Lower frame of a turning radar head. Datum: the motor's face, level, and its shaft axis; the dish looks forward.
- Motor above the datum, shaft down: can 28 x 19, centred 8 behind the axis; ears 0.8 thick, 7 wide, holes 35 apart across; cap 14.6 wide and 16 high, reaching 17 behind the can's centre. It goes in from below, and two 3 x 10 tapping screws with 7 mm heads hold its ears.
- An equipment deck rests on top, falling forward at 45 degrees. Its underside crosses the axis at 45.4 up; from 13 behind the axis it runs level, 58.4 up.
- Square to the deck come two 2.2 mm screws, 5 behind the axis and 7.3 each side, reaching 5.3 deep; and a 13 mm spigot, 14.7 ahead, reaching 1.6 deep.
- The motor's lead leaves the cap at the rear and goes up through the deck 4.6 ahead, 2.6 to the right. Its plug needs 6.4 x 9.8.
- Loads: 20 N down at the rear, 48 behind the axis; or 20 N on the dish's lower rim, pushing square to the deck and down, 94 ahead and 31 up.
- 200 a year.

The motor wants a closed cup, the deck wants a slope above it, and the lead needs a way between. So a 46.5 mm drum holds the motor, and two 3 mm cheeks, 15 mm apart, carry a 1.6 mm ramp. The lead loops in the gap and behind it.

It is printed upright in PETG. The ramp rises at 45 degrees; supports from the bed carry the roof of the motor's pocket.

- The pocket is 28.4 mm wide and 19.4 deep, so the ears seat before the can touches the roof. Their channel is 0.8 deep, which brings them flush.
- A 17.5 mm slot at the rear passes the cap and its lead.
- The ear screws enter 2.4 mm pilots that run right through.
- Two bosses, reaching 7.2 mm below the ramp's top face, give the deck's screws their thread. A 13.2 mm hole takes the spigot.
- The window for the plug has a level lintel, which bridges while printing.

The model, in FreeCAD:

```python
"""Motor housing. Its underside lies on z = 0. Two cheeks carry the ramp that the deck is screwed to."""

import math
import FreeCAD as App
import Part
from FreeCAD import Vector

FACETS = 24  # the drum is a prism with flat facets
LEAD_IN = 0.4
PUSH, SLIDE = 0.1, 0.2  # printed clearance a side
CAN_D, CAN_H, CAN_OFFSET = 28, 19, 8
EAR_PITCH = 35
EAR_W = 7
EAR_T = 0.8
CAN_ROOM = 0.4  # behind the can, so that the ears seat first
BIG_PILOT = 2.4
SMALL_PILOT = 1.7
SMALL_BOSS_D = 5.5
PLUG_WAY_W, PLUG_WAY_L = 6.4, 9.8  # an opening that passes a motor's plug end on
PLATTER_TOP = 41
COVER_T = 0.5
FOOT_Z = PLATTER_TOP + COVER_T
COLUMN_H = 56
WASHER_T = 1
HOUSING_Z = FOOT_Z + COLUMN_H + WASHER_T
HOUSING_D, HOUSING_H, CAP_SLOT_W, CAP_SLOT_H = 46.5, 20.6, 17.5, 17
CHEEK_GAP, CHEEK_T, CHEEK_H, CHEEK_BACK, SKIRT_T = 15, 3, 37.8, -16, 1.2
PANEL_DEPTH, PANEL_BORDER, PANEL_UNDER_DECK = 0.8, 1.3, 6.5
RAMP_W, RAMP_T = 30, 1.6
SLOPE, RACK_X, RACK_Z = 45, -36.8, 183.5
DECK_T = 2
DECK_L = 83.6
WINDOW_AT = (60.5, -2.6)  # for the motor's lead
RACK_HOLES, RACK_BOSS_H = [(47, -7.3), (47, 7.3)], 7.2
DISH_X = 74.8
SPIGOT_D = 13
RACK = App.Placement(Vector(RACK_X, 0, RACK_Z), App.Rotation(Vector(0, 1, 0), SLOPE))
RACK_IN_HOUSING = App.Placement(Vector(0, 0, -HOUSING_Z), App.Rotation()) * RACK
EARS = [(side * EAR_PITCH / 2, -CAN_OFFSET) for side in (-1, 1)]


def slope_z(x, under):
    """Height over the housing's underside, at x, of the plane that lies so far under the deck's top."""
    return RACK_Z - HOUSING_Z - (x - RACK_X) * math.tan(math.radians(SLOPE)) - under / math.cos(math.radians(SLOPE))


def slope_x(z, under):
    return (slope_z(0, under) - z) / math.tan(math.radians(SLOPE))


def prism(points, y, width):
    """Profile of (x, z) points, extruded from y towards +y."""
    corners = [Vector(x, y, z) for x, z in points]
    return Part.Face(Part.makePolygon(corners + corners[:1])).extrude(Vector(0, width, 0))


def countersunk_hole(radius, sink_radius, depth, at, direction):
    """Hole with a 90 degree countersink at its mouth."""
    sink = sink_radius - radius
    cone = Part.makeCone(sink_radius, radius, sink, at, direction)
    return cone.fuse(Part.makeCylinder(radius, depth - sink, at + direction * sink, direction))


top, outer, under = HOUSING_H + CHEEK_H, CHEEK_GAP / 2 + CHEEK_T, DECK_T + RAMP_T
toe, land = RACK_IN_HOUSING.multVec(Vector(DECK_L, 0, -DECK_T)), slope_x(top - 1, under)
heel = toe.x - (toe.z - HOUSING_H) * math.tan(math.radians(SLOPE)) - SKIRT_T
ears = [(-CAN_OFFSET, x) for x, _ in EARS]

corners = [
    Vector(HOUSING_D / 2 * math.cos(2 * math.pi * i / FACETS), HOUSING_D / 2 * math.sin(2 * math.pi * i / FACETS), 0)
    for i in range(FACETS)
]
drum = Part.Face(Part.makePolygon(corners + corners[:1])).extrude(Vector(0, 0, HOUSING_H))

# cheeks
cheek = [(CHEEK_BACK, HOUSING_H), (heel, HOUSING_H), (heel, slope_z(heel, under)), (land, top - 1), (land, top), (CHEEK_BACK, top)]
cheeks = [prism(cheek, y, CHEEK_T) for y in (-outer, CHEEK_GAP / 2)]

# ramp, with a skirt from its toe down to the housing
ramp = prism(
    [
        (land, top),
        (land, top - 1),
        (heel, slope_z(heel, under)),
        (heel, HOUSING_H),
        (heel + SKIRT_T, HOUSING_H),
        (toe.x, toe.z),
        (slope_x(top, DECK_T), top),
    ],
    -RAMP_W / 2,
    RAMP_W,
)
housing = drum.multiFuse(cheeks + [ramp]).removeSplitter()

# bosses, cable window and the spigot's hole
deck_underside = (RACK_IN_HOUSING * App.Placement(Vector(0, 0, -DECK_T), App.Rotation())).toMatrix()
down = Vector(0, 0, -1)
bosses = [Part.makeCylinder(SMALL_BOSS_D / 2, RACK_BOSS_H, Vector(x, y, 0), down) for x, y in RACK_HOLES]
housing = housing.multiFuse([boss.transformed(deck_underside) for boss in bosses]).removeSplitter()
openings = [
    countersunk_hole(SMALL_PILOT / 2, SMALL_PILOT / 2 + 0.3, RACK_BOSS_H - 1.2, Vector(x, y, 0), down)
    for x, y in RACK_HOLES
]
openings.append(
    Part.makeBox(
        PLUG_WAY_W, PLUG_WAY_L, RAMP_T, Vector(WINDOW_AT[0] - PLUG_WAY_W / 2, WINDOW_AT[1] - PLUG_WAY_L / 2, -RAMP_T)
    )
)
openings.append(Part.makeCylinder(SPIGOT_D / 2 + PUSH, RAMP_T, Vector(DISH_X, 0, 0), down))
for opening in openings:
    housing = housing.cut(opening.transformed(deck_underside))

# a level lintel bridges the window
lintel = RACK_IN_HOUSING.multVec(Vector(WINDOW_AT[0] - PLUG_WAY_W / 2, WINDOW_AT[1], -under))
housing = housing.cut(Part.makeBox(2, PLUG_WAY_L, 1.6, lintel - Vector(1, PLUG_WAY_L / 2, 0.8)))

# sunk panels
left, low = CHEEK_BACK + PANEL_BORDER, HOUSING_H + PANEL_BORDER
panel = [(left, low), (heel, low), (heel, slope_z(heel, PANEL_UNDER_DECK)), (left, slope_z(left, PANEL_UNDER_DECK))]
for y in (-outer, outer - PANEL_DEPTH):
    housing = housing.cut(prism(panel, y, PANEL_DEPTH))

# Seat of the 28BYJ-48: can, ears and the slot for its cap
seat = [
    Part.makeCylinder(CAN_D / 2 + SLIDE, CAN_H + CAN_ROOM, Vector(-CAN_OFFSET, 0, 0)),
    Part.makeCylinder(CAN_D / 2 + SLIDE + LEAD_IN, EAR_T, Vector(-CAN_OFFSET, 0, 0)),
    Part.makeBox(EAR_W + 2 * SLIDE, HOUSING_D, EAR_T, Vector(-CAN_OFFSET - EAR_W / 2 - SLIDE, -HOUSING_D / 2, 0)),
    Part.makeBox(HOUSING_D, CAP_SLOT_W, CAP_SLOT_H, Vector(-CAN_OFFSET - HOUSING_D, -CAP_SLOT_W / 2, 0)),
]
for x, y in ears:
    seat.append(
        countersunk_hole(BIG_PILOT / 2, BIG_PILOT / 2 + LEAD_IN, HOUSING_H - EAR_T, Vector(x, y, EAR_T), Vector(0, 0, 1))
    )
for tool in seat:
    housing = housing.cut(tool)

result = housing.removeSplitter()
Part.show(result)
```
